Ahead of each aileron of a light unmanned aircraft, the wing needs a rear wall that ties the rib ends in line and supports the edges of the film covering. The bay is 726.4 mm long between two full ribs. Three shorter ribs end on the wall's front plane, centred 183, 376 and 544 mm from one end; the wing there is 44.0 mm deep between its films. The aileron's round nose, of 19 mm radius, turns about an axis 22 mm behind that plane and must stay clear. Loads are slight, mass matters, and four are needed a year.

This is a long, flat and nearly unloaded strip, so I laser-cut it from 1 mm birch plywood. It glues directly to the plywood ribs. The aileron's nose comes to 3 mm behind the front plane, so a 1 mm wall leaves 2 mm of air.

The strip is 43.9 mm high, which puts its edges against both films without pushing them out. Sixteen 28 mm holes at 45.4 mm pitch remove about 31% of the area. They leave 8 mm strips along both edges for the film, and 17 mm of wood between holes.

The ribs at 183 and 544 mm land on solid wood. The one at 376 mm falls near the edge of a hole and is glued only over its top and bottom 11 mm. I accept that at this load. A 3 mm hole sits near one end.

CAD program (build123d, mm):

```python
"""Cove web."""

import math
from functools import cache
from build123d import *

LIGHT_PLY = 1
FLAT = 1  # straight between two arcs of a section
VENT_D = 3  # every covered bay breathes, or the climb would burst it
CHORD = 900
WING_TILT = 2
WING_FLAT = 783
WING_ARCS = [(600, 4), (400, 5), (100, 10), (93, 9), (14, 103), (121, 9), (121, 9), (121, 10), *[(470, 2.5)] * 2, (440, 3, 11), (240, 2), *[(470, 2.5)] * 4, (1500, 2, 33), (450, 1), (1700, 2.5, 4), (1800, 0.5), *[(1800, 3)] * 3]  # radius, angle and flat: a Clark Y section
RIB_INSET = 0.15
EDGE_W, TONGUE_W, TONGUE_T = 6, 20, 0.8  # trailing edge strips, rebated for the ribs
AILERON_L = 722
COVE_Y = 727
COVE_HOLE_D = 28
COVE_HOLES = 16
END_PLAY = 0.2
BUSH_FLANGE = 1
X = Vector(1, 0, 0)


class Aerofoil:
    """A section of flats and arcs that runs clockwise: from the lower trailing edge, round the nose, to the upper one. Places on it are girths."""

    def __init__(self, start, heading, first, arcs):
        self.runs, self.length, point, way = [], 0, Vector(start), math.radians(heading)
        runs = [run for radius, angle, *flat in arcs for run in ((radius * math.radians(angle), radius), (sum(flat) or FLAT, 0))]
        for length, radius in [(first, 0), *runs[:-1], (None, 0)]:
            length = length or (start[0] - point.X) / math.cos(way)  # the last flat ends over the start
            self.runs.append((self.length, length, radius, point, way))
            self.length += length
            point, way = self.state(self.length)
        self.nose = self.solve(lambda s: -math.cos(self.state(s)[1]), 0, self.length)

    @classmethod
    def symmetric(cls, chord, nose, arcs):
        """From the arcs of one side, nose first."""
        point, way = Vector(0, 0), math.pi / 2
        for radius, angle in (nose, *arcs):
            turned = way - math.radians(angle)
            corner = point + Vector(math.sin(way) - math.sin(turned), math.cos(turned) - math.cos(way)) * radius
            point, way = corner + Vector(math.cos(turned), math.sin(turned)) * FLAT, turned
        flat = (chord - corner.X) / math.cos(way)
        return cls((chord, -corner.Y - flat * math.sin(way)), 180 - math.degrees(way), flat, [*arcs[::-1], (nose[0], 2 * nose[1]), *arcs])

    @classmethod
    def flap(cls, parent, radius, wedge, lean):
        """The rear of a parent section, with a round nose about its hinge. lean turns its lower flat."""
        flat = radius / math.tan(math.radians(wedge / 2)) - (parent.at(parent.length) - parent.at(0)).length / math.tan(math.radians(wedge))
        start = Vector(flat, -radius).rotate(Axis.Z, lean)
        return cls((start.X, start.Y), 180 + lean, flat, [(radius, 180 + wedge)])

    @staticmethod
    def solve(f, plus, minus):
        for _ in range(44):
            middle = (plus + minus) / 2
            plus, minus = (middle, minus) if f(middle) > 0 else (plus, middle)
        return plus

    def state(self, girth):
        begin, _, radius, point, way = next((r for r in reversed(self.runs) if r[0] <= girth), self.runs[0])
        if not radius:
            return point + Vector(math.cos(way), math.sin(way)) * (girth - begin), way
        turned = way - (girth - begin) / radius
        return point + Vector(math.sin(way) - math.sin(turned), math.cos(turned) - math.cos(way)) * radius, turned

    def at(self, girth, out=0.0):
        point, way = self.state(girth)
        return point + Vector(-math.sin(way), math.cos(way)) * out

    @cache
    def lower(self, y):
        return self.solve(lambda s: self.at(s).X - y, 0, self.nose)

    @cache
    def upper(self, y):
        return self.solve(lambda s: self.at(s).X - y, self.length, self.nose)

    def floor(self, y):
        return self.at(self.lower(y)).Y

    def roof(self, y):
        return self.at(self.upper(y)).Y

    def tangent(self, girth, x=0.0):
        """The plane that touches a surface of this section, facing out."""
        point, way = self.state(girth)
        return Plane((x, point.X, point.Y), x_dir=X, z_dir=(0, -math.sin(way), math.cos(way)))

    def between(self, a, b):
        """The flats and arcs from girth a to girth b, as (from, to, radius)."""
        return [(max(a, s), min(b, s + length), radius) for s, length, radius, _, _ in self.runs if min(b, s + length) - max(a, s) > 1e-6]

    def edges(self, a, b, out):
        return [Edge.make_three_point_arc(*(self.at(s, out) for s in (p, (p + q) / 2, q))) if radius else Edge.make_line(self.at(p, out), self.at(q, out)) for p, q, radius in self.between(a, b)]

    def area(self, back=None, out=0.0):
        """What the section encloses ahead of y = back."""
        a, b = (self.lower(back), self.upper(back)) if back else (0, self.length)
        return facing(self.edges(a, b, out) + [Edge.make_line(self.at(b, out), self.at(a, out))])

    def strip(self, a, b, inner, thickness):
        """A sheet that lies on the section from girth a to girth b."""
        outer = inner + thickness
        return facing(self.edges(a, b, inner) + self.edges(a, b, outer) + [Edge.make_line(self.at(s, inner), self.at(s, outer)) for s in (a, b)])

    def edge_corners(self):
        """The strip that fills the trailing edge; its tongue runs forward under the ribs."""
        shoulder, tongue = EDGE_W, EDGE_W + TONGUE_W
        corners = self.at(tongue), self.at(0), self.at(self.length), self.at(self.length - shoulder), self.at(shoulder, -TONGUE_T), self.at(tongue, -TONGUE_T)
        return [(p.X, p.Y) for p in corners]

    def rib(self, inset, back=None):
        """A rib's outline: cut off at y = back, or fitted into the trailing edge's rebate."""
        if back:
            return self.area(back, -inset)
        shoulder, tongue = EDGE_W, EDGE_W + TONGUE_W
        rebate = [self.at(self.length - shoulder, -inset), self.at(shoulder, -TONGUE_T), self.at(tongue, -TONGUE_T), self.at(tongue, -inset)]
        rebate[0] = self.at(self.length - shoulder) + (rebate[1] - self.at(self.length - shoulder)).normalized() * inset
        end = self.solve(lambda s: self.at(s, -inset).X - rebate[0].X, self.length, self.nose)
        return facing(self.edges(tongue, end, -inset) + [Edge.make_line(a, b) for a, b in zip([self.at(end, -inset), *rebate[1:]], rebate[1:])])


def facing(edges):
    face = Face(Wire.combine(edges, 1e-5)[0])
    return face if face.normal_at().Z > 0 else -face


TILTED = Vector(CHORD, 0).rotate(Axis.Z, -WING_TILT)
WING = Aerofoil((TILTED.X, TILTED.Y), 180 - WING_TILT, WING_FLAT, WING_ARCS)
AILERON_BAY = AILERON_L / 2 + END_PLAY + 2 * BUSH_FLANGE
COVE_TOP, COVE_BOTTOM = WING.roof(COVE_Y + LIGHT_PLY), WING.floor(COVE_Y)


def point(frame, *local):
    return (frame * Pos(*local)).position


def way(frame, *local):
    return point(frame, *local) - frame.position


width = round(COVE_TOP - COVE_BOTTOM - RIB_INSET, 1)
length = 2 * AILERON_BAY
holes = COVE_HOLES

with BuildPart() as web:
    with BuildSketch(Plane.XZ):
        Rectangle(length, width, align=(Align.MIN, Align.CENTER))
        with Locations((2 * VENT_D, 0)):
            Circle(VENT_D / 2, mode=Mode.SUBTRACT)
        if holes:
            with Locations((length / 2, 0)), GridLocations(length / holes, 0, holes, 1):
                Circle(COVE_HOLE_D / 2, mode=Mode.SUBTRACT)
    extrude(amount=-LIGHT_PLY)

result = web.part
```
